Twenty million of these contacts a year go into RJ45 plugs, four in each; a crimp tool pushes the contact up once by 0.75 mm, so that it pierces an insulated wire, and from then on it carries 1.5 A from a jack's spring wire that slides along its lower edge for 750 matings. Taking the plastic body's ledge as height zero and the rear end of its slot as length zero, in mm: the ledge is 3.9 long, over a slot 0.6 wide; above the ledge a guide 0.32 wide runs from 2.0 to 3.5, opened to 0.56 between 2.25 and 3.25. The wire's channel, about 1.1 high, is centred 2.6 up, with 0.51 copper in 0.9 to 1.0 insulation, and the wire must slide in freely before the stroke. After it, the lower edge must stand 0.42 below the ledge and stay there.

The contact is no spring, so brass is chosen for its conductivity: 0.3 strip, stamped and coined. It is nickel plated, with thick gold only on the edge that the jack's spring rubs.

A head 0.42 high meets the ledge at the end of the stroke and so sets the final height. It is 3.1 long, with 0.38 radii where the spring slides on. The shank is 1.4 wide and set 0.65 off the head's centre, in line with the guide. Two barbs on each edge measure 1.7 across and bite 0.1 into each end of the 1.5 guide.

The height of 3.32 puts the tips 0.45 below the wire's axis before the stroke, where the wire rides over them, and 0.30 above it afterwards. The two tines are coined thin and set to opposite sides. Their points are 0.4 to 0.5 apart and cut the insulation; their flanks, 0.2 apart, pinch the copper. Estimated resistance: under 2 milliohm.

The model, in CadQuery:

```python
"""Short blade. The origin is the middle of the contact edge, 2.1 from the rear end of the slot; x runs forward, y up toward the tines.

HEIGHT, LOW_Z, LEDGE_Z and BLADE_Z are heights in the plug, where the ledge is at 2.6.
"""

import cadquery as cq

CRIMP_H = 6.02
HEIGHT = 8.2
LOW_Z = 5.2
LEDGE_Z = 2.6
GUIDE_L = 1.5
BLADE_T, BLADE_L, BLADE_R = 0.3, 3.1, 0.38
STROKE = 0.75  # takes the tines from clear of the wire to past the axis of its copper
BLADE_Z = HEIGHT - CRIMP_H - STROKE  # the contact edge as sold, just proud of the underside rather than flush
HEAD_H = LEDGE_Z - BLADE_Z - STROKE
SHANK_L, SHANK_X = 1.4, 0.65  # neighbours' shanks are staggered: less crosstalk, and full walls between the slits
BARBS, BARB_Y, BARB_H, BITE = 2, 1.8, 0.25, 0.1  # they bite the ends of the guide
TINE_PITCH, TINE_H, TINE_TIP, CROTCH = 0.6, 0.8, 0.1, 0.25
TINES = [(SHANK_X + side * TINE_PITCH / 2, side) for side in (-1, 1)]  # x, and the side to which each is set
TINE_SPREAD, TINE_GAP = 0.5, 0.2  # over and between the set tines; the copper is 0.51
SET_L, FLANK_L, POINT_L, LAND = 0.25, 0.45, 0.15, 0.05
TIP_GAP = 0.45  # from the tips to the channel's axis, as sold: the wire rides over them
SHORT_H = LOW_Z - TIP_GAP - BLADE_Z


def blade_outline(height):
    """From one end of the contact edge over the shoulder, the barbs and both tines to its other end."""
    root = height - TINE_H
    barbs = [(x, BARB_Y + i * BARB_H) for i in range(BARBS) for x in (SHANK_L / 2, GUIDE_L / 2 + BITE)]
    flank = [(SHANK_L / 2, HEAD_H), *barbs, (SHANK_L / 2, BARB_Y + BARBS * BARB_H), (SHANK_L / 2, root), (TINE_PITCH - CROTCH / 2, root),
             ((TINE_PITCH + TINE_TIP) / 2, height), ((TINE_PITCH - TINE_TIP) / 2, height), (CROTCH / 2, root)]
    shank = [(SHANK_X + x, y) for x, y in flank] + [(SHANK_X - x, y) for x, y in flank[::-1]]
    return [(BLADE_L / 2, 0), (BLADE_L / 2, HEAD_H), *shank, (-BLADE_L / 2, HEAD_H), (-BLADE_L / 2, 0)]


def tine_faces(height):
    """The inner and the outer face of a tine, as (y, z): it is coined thin and set aside, and its point wedges past the copper."""
    root, inner, outer = height - TINE_H, TINE_GAP / 2, TINE_SPREAD / 2
    return ([(0, -BLADE_T / 2), (root, -BLADE_T / 2), (height - FLANK_L, inner), (height - POINT_L, inner), (height, outer - LAND)],
            [(0, BLADE_T / 2), (root, BLADE_T / 2), (root + SET_L, outer), (height, outer)])


height = SHORT_H

inner, outer = tine_faces(height)

# The strip, with the tines set to alternate sides
blade = cq.Workplane("XY").box(BLADE_L, height - TINE_H, BLADE_T, centered=(True, False, True))
for x, side in TINES:
    tine = (
        cq.Workplane("YZ", origin=(x, 0, 0))
        .polyline([(y, side * z) for y, z in inner + outer[::-1]])
        .close()
        .extrude(TINE_PITCH / 2, both=True)
    )
    blade = blade.union(tine)

outline = (
    cq.Workplane("XY")
    .polyline(blade_outline(height))
    .close()
    .extrude(TINE_SPREAD, both=True)
    .edges("|Z")
    .edges("<Y")
    .fillet(BLADE_R)
)

result = blade.intersect(outline)
```
